This part belongs to a mower's track frame: it joins the wheels' axles to the main frame, with a second plate 76 mm outboard. Positions are y to the rear of the machine's origin and z above ground, in mm.

- Frame mounts, 11 mm holes: (-519, 162), (-431, 150), (-431, 190), and y 290 and 375 at z 218 and 262.
- Five road rollers on 12 mm bolts at z 95: y -394, -214, 38, 290, 470.
- Front idler on a 12 mm bolt at (-604, 244), adjustable 25 forward and 35 back.
- The tensioner's lug stands on the inboard face at y -548, z 244.

The track's inner face runs at z 40 below and about 322 above. The sprocket's teeth sweep 105 mm round (560, 238).

One roller may carry half the machine, which puts 0.95 kN on this part. Wet cuttings collect here. Make 600 a year, usable on either side.

All axles and mounts lie in one plane, so a flat laser-cut plate does the job, and turned over it serves the other side. I choose S235, 4.76 mm thick, which also takes the weld of the tensioner's lug.

The lower edge runs at z 62, 22 mm above the track. The plate rises to z 284 only at the rear mounts and to 280 at the idler. All outer corners have 18 mm radii.

Cuttings would pack between the rollers, so four slots 64 mm high let them fall out: two are 120 mm long and two 192. At the long slots, strips 32 mm high remain above and below. If the whole 0.95 kN crosses one slot, each strip bends with 475 N x 96 mm = 46 N m, or 56 MPa.

The idler's slot is 13.5 mm wide with 60 mm between its end centres, which gives the adjustment asked for. The roller holes are 12.5 mm, close on their bolts.

The model, in OpenSCAD:

```openscad
// Inner track plate, drawn flat: x here is the machine's y (to the rear), y here is its z (above ground), and the thickness runs up from z = 0.

$fn = 96;

T3_16 = 4.76;
CLEAR_10 = 11;  // clearance holes
CLEAR_12 = 13.5;
LINK = 72;
TRACK_IN = 14;
TRACK_OUT = 26;
ROLLER_D = 110;
FRONT_IDLER_AT = [-604, 244];
GROUND_END = 470;  // the last roller stands close under the sprocket, so that the mower tips backward only beyond 51 degrees
ROLLER_LINKS = [12, 9.5, 6, 2.5, 0];  // ahead of the last roller; half links apart, so that they don't all drop between the track's cores at once
ROLLERS_AT = [for (links = ROLLER_LINKS) [GROUND_END - links * LINK, ROLLER_D / 2 + TRACK_IN + TRACK_OUT]];
AXLE_HOLE = 12.5;  // the axles are sleeves on M12 through bolts
SLOT_AHEAD = 25;  // tension travel; run back, the track has 65 of slack, and its horns need 53 to pass over the idler
SLOT_BACK = 35;
LEG_Y = -475;
FOOT_Z = 170;
FOOT_BOLTS = [[LEG_Y - 44, FOOT_Z - 8], [LEG_Y + 44, FOOT_Z - 20], [LEG_Y + 44, FOOT_Z + 20]];  // the idler runs back over the first
DRIVE_BOLTS = [for (y = [290, 375], z = [218, 262]) [y, z]];

y = FRONT_IDLER_AT[0];
z = FRONT_IDLER_AT[1];
top = 190;
low = 62;

// Round holes.
module holes(spots, diameter) {
    for (spot = spots)
        translate(spot) circle(d = diameter);
}

// A plate's outline with all corners rounded.
module rounded(points, radius) {
    offset(r = -radius) offset(delta = radius)  // inner corners
        offset(r = radius) offset(delta = -radius)  // outer corners
            polygon(points);
}

// A slot along x, with its length taken between the end centres.
module slot(length, diameter) {
    hull()
        for (side = [-1, 1])
            translate([side * length / 2, 0]) circle(d = diameter);
}

linear_extrude(T3_16)
    difference() {
        rounded([
            [y - 55, z + 36],
            [y - 55, z - 39],
            [ROLLERS_AT[0][0] - 16, low],
            [GROUND_END + 28, low],
            [GROUND_END + 28, 122],
            [408, 200],
            [408, 284],
            [262, 284],
            [190, top],
            [-380, top],
            [-490, z + 36]
        ], 18);
        holes(concat(FOOT_BOLTS, DRIVE_BOLTS), CLEAR_10);
        holes(ROLLERS_AT, AXLE_HOLE);
        translate([y + (SLOT_BACK - SLOT_AHEAD) / 2, z])
            slot(SLOT_AHEAD + SLOT_BACK, CLEAR_12);
        // cuttings fall out between the rollers
        for (i = [0 : len(ROLLERS_AT) - 2]) {
            front = ROLLERS_AT[i][0];
            rear = ROLLERS_AT[i + 1][0];
            translate([(front + rear) / 2, (top + low) / 2])
                slot(rear - front - 60 - 64, 64);
        }
    }
```
